- A hand-turned catch that keeps a drone's liquid tank from lifting off its seats.
- Datum: the catch's pivot, at the underside of a frame rail. The pivot is a shoulder screw, 6 mm in diameter and 4 mm long, with a wave washer under its head.
- The rail is 25.4 mm wide, centred on the pivot, with 1 mm edge radii.
- The tank's ledge begins 17.3 mm inward from the pivot, 4.4 mm below the rail. The tank's wall rises 24.3 mm inward.
- Turned a quarter, the catch must leave the ledge free for the tank to come up.
- Worst load: 270 N upward, half the weight of a full tank, if the aircraft is thrown about.
- Gloved fingers; fertiliser and pesticide.
- Yearly need: 600.

A flat plate is enough, because the rail backs it up. It bends most at the rail's edge: 270 N × 11.3 mm on a section 18 × 3.42 mm gives 87 MPa, well below the yield of 6061-T6. The plate levers on that edge, 11.7 mm from the pivot, and so pulls on the screw with about 260 N, which is little for a screw of this size.

The long end reaches 23 mm from the pivot. That puts it 5.7 mm over the ledge and stops it 1.3 mm short of the tank's wall. The short end reaches 16 mm, 3.3 mm past the rail's outer side, where a finger can push it. Turned a quarter, the plate is only 9 mm wide toward the tank and clears the ledge by 8 mm.

The thickness leaves 0.58 mm of the shoulder's length for the wave washer, whose friction holds the catch where it is set. Both ends are round, so nothing snags a glove. Laser cutting gives outline and 6.3 mm hole in one pass, and anodising protects the plate.

CAD program (CadQuery, mm):

```python
"""Tank button. Under each rail it turns over the tank's ledge, or clear of it; a wave washer keeps it where it is set.
Drawn upside down: z = 0 lies against the rail and z points down; x points to the tank when the catch is shut."""

import cadquery as cq

BUTTON_T = 3.42
BUTTON_W = 18
BUTTON_REACH = 23
BUTTON_TAIL = 16
SHOULDER_D = 6

result = (
    cq.Workplane("XY")
    .center((BUTTON_REACH - BUTTON_TAIL) / 2, 0)
    .slot2D(BUTTON_REACH + BUTTON_TAIL, BUTTON_W)
    .extrude(BUTTON_T)
    .faces(">Z")
    .workplane(origin=(0, 0, BUTTON_T))
    .hole(SHOULDER_D + 0.3)
)
```
